This case carries the gears and motor that turn one pad of a window cleaning robot. From the output axis, with Z off the glass, it holds a 13 x 5 mm bearing at Z 16.5 to 21.5; a 3 mm idler pin at (-20.2, 17.0) from Z 19.5; and a worm along Y at X -40.1, Z 33, with a 7 x 3 mm bearing from Y 27.5 and a 24.4 mm motor behind Y -3, kept from turning by a plate on its face, 27 mm wide and 1 mm thick. The output gear is 45.6 mm across, the idler's wheel 35.6 mm. A lid meets it at Z 33 and holds the output shaft's second bearing and the pin's upper end. It stands on a floor at Z 19.5, enters a hole there that is 19.4 mm wide for the first 2 mm, round a 17 x 1.5 O-ring against suction, and 17.35 mm below that, and is screwed to posts at Z 31 at (18.5, -22.5), (-50.5, 13) and (-1, 32.5). The gear teeth push with 114 N, the worm with 26 N. 120,000 are needed a year.

Gear centres must hold under 114 N, so all seats below the lid belong in one stiff piece: PA6-GF30, injection moulded, with a single core forming every room and seat.

The joint at Z 33 runs through the worm's axis. Motor and worm bearing therefore drop into half-round saddles, and nothing needs a slide. The worm's bearing lies between two shoulders that take its thrust both ways; the motor has 0.4 mm of float along its saddle, so the two don't fight.

Walls and floor are 2 mm, with three exceptions: 1.3 mm is left under the motor, where the floor below backs it, and 1.4 mm between the worm's room and its bearing; just ahead of the motor's plate the outer wall is 3.8 mm and may sink or hold a void, though no bearing sits there. The output bearing presses into a 12.97 mm bore and the pin into 2.97 mm, both with lead-ins. The bearing's seat continues below the floor as a 17 mm pilot, which centres the case and squeezes the O-ring.

Three ears rest on the posts. Three 6 mm bosses with 2.5 mm pilots take the lid's screws.

The part in CadQuery (millimetres):

```python
"""Gear case."""

from math import asin, atan2, cos, degrees, hypot, radians, sin, tan
import cadquery as cq

WALL, THIN, DRAFT, SLIGHT_DRAFT = 2.0, 1.6, 1.0, 0.6
PRESS = 0.03  # interference in a moulded or sintered seat
LEAD_IN = 0.4
BOSS_D = 6.0
CLEAR_D = 3.2
EAR_D = 7.6
CASE_PILOT_HOLE = 2.5
CHASSIS_Z = 17.5
FLOOR_Z = CHASSIS_Z + WALL
SPUR_M = 0.8
PINION_TEETH = 10
GEAR_TEETH = 56
WORM_M = 0.6
WHEEL_TEETH = 57
WORM_D = 5.4
LEAD_ANGLE = degrees(asin(WORM_M / WORM_D))  # of the one-start worm, and the helix angle of its wheel; both are right-handed
AXIAL_M = WORM_M / cos(radians(LEAD_ANGLE))
WORM_WHEEL_R = AXIAL_M * WHEEL_TEETH / 2
IDLER_ANGLE = 140
SPUR_CENTRES = SPUR_M * (PINION_TEETH + GEAR_TEETH) / 2
IDLER = (SPUR_CENTRES * cos(radians(IDLER_ANGLE)), SPUR_CENTRES * sin(radians(IDLER_ANGLE)))
WORM_X, WORM_Y, WORM_Z = IDLER[0] - WORM_WHEEL_R - WORM_D / 2, 0.5, 33.0
WORM_SHOULDER = 27.0
WORM_L = 31.8
THRUST_D = 7.0
THRUST_W = 3.0
THRUST_WALL = 1.4
THRUST_Y = WORM_Y + WORM_SHOULDER
PINION_Z = 22.5
DOWEL_D = 3.0
BEARING_D = 13.0
BEARING_Z = (16.5, 33.0)
CASE_R = 25.4
IDLER_CASE_R = 20.5
CASE_PILOT_D = 17.0
CASE_PILOT_Z = 15.0
CASE_MOUNTS, CASE_SCREWS = [(18.5, -22.5), (-50.5, 13), (-1, 32.5)], [(-19, -22.5), (-30, 39), (-57.6, -11)]
CASE_MIDDLE, CASE_FLOOR = (-15, 5), FLOOR_Z + WALL
MOTOR_D = 24.4
MOTOR_Y = -3.0
PLATE_W = 27.0
PLATE_T = 1.0
SADDLE_L, SADDLE_R, MOTOR_FLOAT = 14.0, MOTOR_D / 2 + 1.9, 0.4  # the motor finds its place along the saddle from the worm's bearing
SCREW_L = 9.5
ORIGIN = (0, 0)


def peg(at, d, z0, z1, draft=DRAFT):
    """A pin or hole, d across at z0 and narrowing toward z1."""
    height = abs(z1 - z0)
    tip = d / 2 - height * tan(radians(draft))
    return cq.Solid.makeCone(d / 2, tip, height, cq.Vector(at[0], at[1], z0), cq.Vector(0, 0, z1 - z0))


def hole(places, d, z0, z1):
    return cq.Workplane("XY", origin=(0, 0, z0)).pushPoints(places).circle(d / 2).extrude(z1 - z0)


def lead_in(at, d, z, size=LEAD_IN):
    """Chamfer at the mouth of a bore that runs down from z."""
    return peg(at, d + 2 * size, z, z - size, 45)


def prism(outline, z0, z1, draft=DRAFT):
    """An outline at z0, extruded to z1 and narrowing on the way."""
    return cq.Workplane("XY", origin=(0, 0, z0)).placeSketch(outline).extrude(z1 - z0, taper=draft)


def rectangle(x0, x1, y0, y1, radius=0.0):
    sketch = cq.Sketch().push([((x0 + x1) / 2, (y0 + y1) / 2)]).rect(x1 - x0, y1 - y0).reset()
    if radius:
        sketch = sketch.vertices().fillet(radius).reset()
    return sketch


def link(a, b, width):
    """An oblong between two centres."""
    (xa, ya), (xb, yb) = a, b
    middle = ((xa + xb) / 2, (ya + yb) / 2)
    return cq.Sketch().push([middle]).slot(hypot(xb - xa, yb - ya), width, degrees(atan2(yb - ya, xb - xa))).reset()


def saddle(radius, front, back, z):
    """Half a cylinder about the worm's axis, from the parting toward z, with drafted ends."""
    return (
        cq.Workplane("XZ", origin=(WORM_X, front + 1, WORM_Z))
        .circle(radius)
        .extrude(front - back + 2)
        .intersect(prism(rectangle(WORM_X - radius - 2, WORM_X + radius + 2, back, front), WORM_Z, z))
    )


def case_outside(z):
    """The gear case's outer body, from the parting to z."""
    return (
        cq.Workplane(obj=peg(ORIGIN, 2 * CASE_R, WORM_Z, z))
        .union(peg(IDLER, 2 * IDLER_CASE_R, WORM_Z, z))
        .union(prism(rectangle(WORM_X - 6.2, WORM_X + 12, 0, THRUST_Y, 1), WORM_Z, z))
        .union(prism(rectangle(WORM_X - PLATE_W / 2 - 2.2, WORM_X + 18, MOTOR_Y - 2.4, MOTOR_Y + 8.2, 1.5), WORM_Z, z))
        .union(saddle(THRUST_D / 2 + WALL, WORM_Y + WORM_L + 0.6 + WALL, THRUST_Y - 1, z))
        .union(saddle(SADDLE_R, MOTOR_Y + MOTOR_FLOAT + WALL, MOTOR_Y - SADDLE_L, z))
    )


def case_inside(body, z):
    """The rooms of the gears, the worm with its bearing, the motor and its plate, from the parting to z."""
    body = (
        body.cut(peg(ORIGIN, 2 * (CASE_R - WALL), WORM_Z, z))
        .cut(peg(IDLER, 2 * (IDLER_CASE_R - WALL), WORM_Z, z))
        .cut(prism(rectangle(WORM_X - 4.2, WORM_X + 10, 0, THRUST_Y - THRUST_WALL), WORM_Z, z, SLIGHT_DRAFT))
        .cut(prism(rectangle(WORM_X - 11.9, WORM_X + 11.9, MOTOR_Y + 0.5, MOTOR_Y + 6.2), WORM_Z, z, SLIGHT_DRAFT))
    )
    # The plate's slot only keeps the motor from turning
    slot = rectangle(WORM_X - PLATE_W / 2 - 0.2, WORM_X + PLATE_W / 2 + 0.2, MOTOR_Y - MOTOR_FLOAT, MOTOR_Y + PLATE_T + MOTOR_FLOAT)
    body = body.cut(prism(slot, WORM_Z, z, SLIGHT_DRAFT))
    body = body.cut(saddle(MOTOR_D / 2 + 0.02, MOTOR_Y + MOTOR_FLOAT + 0.2, MOTOR_Y - SADDLE_L - 2, WORM_Z - SADDLE_R))
    # The bearing's outer ring lies between two shoulders
    ring = (
        cq.Workplane("XZ", origin=(WORM_X, THRUST_Y + THRUST_W + 0.02, WORM_Z))
        .circle(THRUST_D / 2)
        .extrude(THRUST_W + 0.04)
    )
    mouth = rectangle(WORM_X - THRUST_D / 2 - 0.3, WORM_X + THRUST_D / 2 + 0.3, THRUST_Y - 0.3, THRUST_Y + THRUST_W + 0.3)
    return (
        body.cut(ring)
        .cut(saddle(THRUST_D / 2 - 0.6, WORM_Y + WORM_L + 0.6, THRUST_Y - THRUST_WALL - 1, z))
        .cut(prism(mouth, WORM_Z, WORM_Z - 0.4, 45))
    )


def ear(at, toward, width=EAR_D, length=8.0):
    """A lug from a screw toward the wall that carries it."""
    share = length / hypot(toward[0] - at[0], toward[1] - at[1])
    return link(at, (at[0] + share * (toward[0] - at[0]), at[1] + share * (toward[1] - at[1])), width)


case = case_outside(FLOOR_Z)
for at in CASE_MOUNTS + CASE_SCREWS:
    case = case.union(prism(ear(at, CASE_MIDDLE), WORM_Z, WORM_Z - WALL))
for at in CASE_SCREWS:
    case = case.union(peg(at, BOSS_D, WORM_Z, WORM_Z - SCREW_L))
    case = case.union(prism(ear(at, CASE_MIDDLE, THIN), WORM_Z, WORM_Z - SCREW_L + 1))
case = case_inside(case, CASE_FLOOR)
case = case.union(peg(ORIGIN, CASE_PILOT_D + 0.05, FLOOR_Z, CASE_PILOT_Z, SLIGHT_DRAFT))
case = case.faces("<Z").edges().chamfer(0.5)
case = (
    case.cut(hole([ORIGIN], BEARING_D - PRESS, BEARING_Z[0], CASE_FLOOR))
    .cut(lead_in(ORIGIN, BEARING_D - PRESS, CASE_FLOOR))
    .cut(hole([ORIGIN], BEARING_D - 2.5, CASE_PILOT_Z, BEARING_Z[0]))
    .union(peg(IDLER, 7, CASE_FLOOR, PINION_Z - 0.15))
    .cut(hole([IDLER], DOWEL_D - PRESS, FLOOR_Z, PINION_Z))
    .cut(lead_in(IDLER, DOWEL_D - PRESS, PINION_Z - 0.15))
    .cut(hole(CASE_MOUNTS, CLEAR_D, WORM_Z, WORM_Z - WALL))
    .cut(hole(CASE_SCREWS, CASE_PILOT_HOLE, WORM_Z, WORM_Z - SCREW_L + 1.2))
)

result = case
```
